Under a machine's deck, a sliding bar latches the lid's two hooks. One part must guide the bar and carry what belongs to it. Datum: deck underside, centre plane, bar's centreline; x rearward, mm.

- Deck screws: M3 from above at (9.5, ±38).
- Bar: stainless, 9 wide, 2.5 thick, directly under the deck, sliding 3 along y. Its fingers reach rearward at the hooks; latched, the right one ends at y -44. To unlatch, the bar slides toward +y. A tab reaches forward to the rocker from y 53.5, and the bar's right end turns down to the solenoid, its inner face at y -66. The deck takes the hooks' pull.
- Hooks: at (9.5, -53.5) and (9.5, 49.5), reaching 8 down. Stop the right one 3.1 lower, against 23 N.
- Solenoid: seat 16 down, M3 at (0, -20) and (0, -12).
- Light bar: flange 12 x 100 x 1.5 against the deck at x -16.5, lit from a board below; M3 at y ±49.
- Release rocker: M4 pivot along x at y 62, 12 down, in front of x -5.5.
- Lid sensor: M3 from below at (9.5, 61). Its fork stands up around the left hook, x 3.5 to 15.5 and y 46 to 52, to 3.5 below the deck.
- Room: x -34 to 14.7.
- 1,000 yearly.

So many seats at fixed heights and positions suit one milled piece, which needs no adjustment between them. It is aluminium 6061-T6, 16 mm high because the solenoid's seat lies 16 mm down.

The bar runs in a groove 9.6 mm wide and 2.8 mm deep, closed above by the deck: 0.3 mm free on each side and 0.3 in height. Since stainless slides on it, the beam is hard anodised.

The groove's rear wall ends at y ±41. There it leaves room for the bar's fingers and also stops the right finger after 3 mm. The end of the front wall, at y 53.5, stops the bar on its way back.

Under the right hook a pocket 11.1 mm deep has its floor where the lid must stop. The left hook's opening goes right through. A recess in the top holds the light bar's flange against the deck, and a 9 x 88 mm slot lets the light up from the board.

The model, in CadQuery:

```python
"""Latch beam. Guides the latch bar under the deck, and carries solenoid, rocker, sensor and status light.

The brief's datum lies at x -80.5, y 0, z 110.5 here; z points up.
"""

import cadquery as cq

RIGHT, LEFT = -1, 1
SIDES = (RIGHT, LEFT)
SHEET = 2.5
INNER_R = 3.5
PITCH = {3: 0.5, 4: 0.7, 5: 0.8, 6: 1}
TOP = 113
UNDER_DECK = TOP - SHEET
LIGHT_X = -97
LIGHT = (6, 96)
LIGHT_FLANGE = 1.5
HOOK_X = -71
HOOK_TIP = 102.5
HOOK_STOP = HOOK_TIP - 3.1
BEAM_Z = 94.5
BAR_X = (-85, -76)
BAR_Z = 107.8
BEAM_FRONT_Y, BEAM_LAND_Y, SHUT_SENSOR_Y, LIGHT_SCREW_Y = 53.5, 41, 61, 49
SOLENOID_AT = (-80.5, -54, 87.5)
SOLENOID_FEET = (34, 42)
ROCKER_AT = (-89, 62, 98.5)
UP = (0, 0, 1)
DOWN = (0, 0, -1)
AFT = (1, 0, 0)

DECK_BEAM_SCREWS = [(HOOK_X, s * 38) for s in SIDES]
BEAM_TOP_HOLES = [((*p, UNDER_DECK), DOWN, 3, 7) for p in DECK_BEAM_SCREWS]
BEAM_UNDER_HOLES = [((*p, BEAM_Z), UP, 3, 5.5) for p in [(SOLENOID_AT[0], SOLENOID_AT[1] + v) for v in SOLENOID_FEET]
                    + [(LIGHT_X, s * LIGHT_SCREW_Y) for s in SIDES] + [(HOOK_X, SHUT_SENSOR_Y)]]
BEAM_PIVOT_HOLES = [((ROCKER_AT[0] + 3, *ROCKER_AT[1:]), AFT, 4, 7.5)]


def both(half, middle=0):
    return middle - half, middle + half


def slab(x, y, z, r=0):
    """A box between limits, with rounded upright corners."""
    body = cq.Workplane("XY", origin=(x[0], y[0], z[0])).box(x[1] - x[0], y[1] - y[0], z[1] - z[0], centered=False)
    return body.edges("|Z").fillet(r) if r else body


def drill(body, holes):
    """Tapped holes: the thread at full diameter, then the core hole running on below it."""
    for at, way, d, depth in holes:
        body = body.cut(cq.Workplane(obj=cq.Solid.makeCylinder(d / 2, depth, cq.Vector(*at), cq.Vector(*way))))
        core = cq.Solid.makeCylinder((d - PITCH[d]) / 2, depth + 1.6 * PITCH[d], cq.Vector(*at), cq.Vector(*way))
        body = body.cut(cq.Workplane(obj=core))
    return body


front, face, rear, groove = -106, ROCKER_AT[0] + 3, -66.5, BAR_Z - 0.1

beam = (
    slab((face, rear), (-60, 72), (BEAM_Z, groove))
    .union(slab((front, face), both(BEAM_FRONT_Y), (BEAM_Z, groove)))
    .edges("|Z")
    .edges(cq.selectors.BoxSelector((face - 1, -BEAM_FRONT_Y - 1, BEAM_Z), (face + 1, BEAM_FRONT_Y + 1, groove)))
    .fillet(INNER_R)
)
beam = (
    beam
    .union(slab((front, BAR_X[0] - 0.3), both(BEAM_FRONT_Y), (groove, UNDER_DECK)))
    .union(slab((BAR_X[1] + 0.3, rear), both(BEAM_LAND_Y), (groove, UNDER_DECK)))
    .cut(slab(both(LIGHT[0] / 2 + 3.2, LIGHT_X), both(LIGHT[1] / 2 + 2.2), (UNDER_DECK - LIGHT_FLANGE, UNDER_DECK), 3.2))
    .cut(slab(both(LIGHT[0] / 2 + 4, LIGHT_X), both(7), (UNDER_DECK - LIGHT_FLANGE, UNDER_DECK), 3.2))  # room for the light bar's gate, either way round
    .cut(slab(both(4.5, LIGHT_X), both(44), (BEAM_Z, UNDER_DECK), INNER_R))
    .cut(slab((BAR_X[1], rear + 5), (-70, -45), (HOOK_STOP, UNDER_DECK), INNER_R))
    .cut(slab((-80, rear + 5), (44.5, 57), (BEAM_Z, UNDER_DECK), INNER_R))
)

result = drill(beam, BEAM_TOP_HOLES + BEAM_UNDER_HOLES + BEAM_PIVOT_HOLES)
```
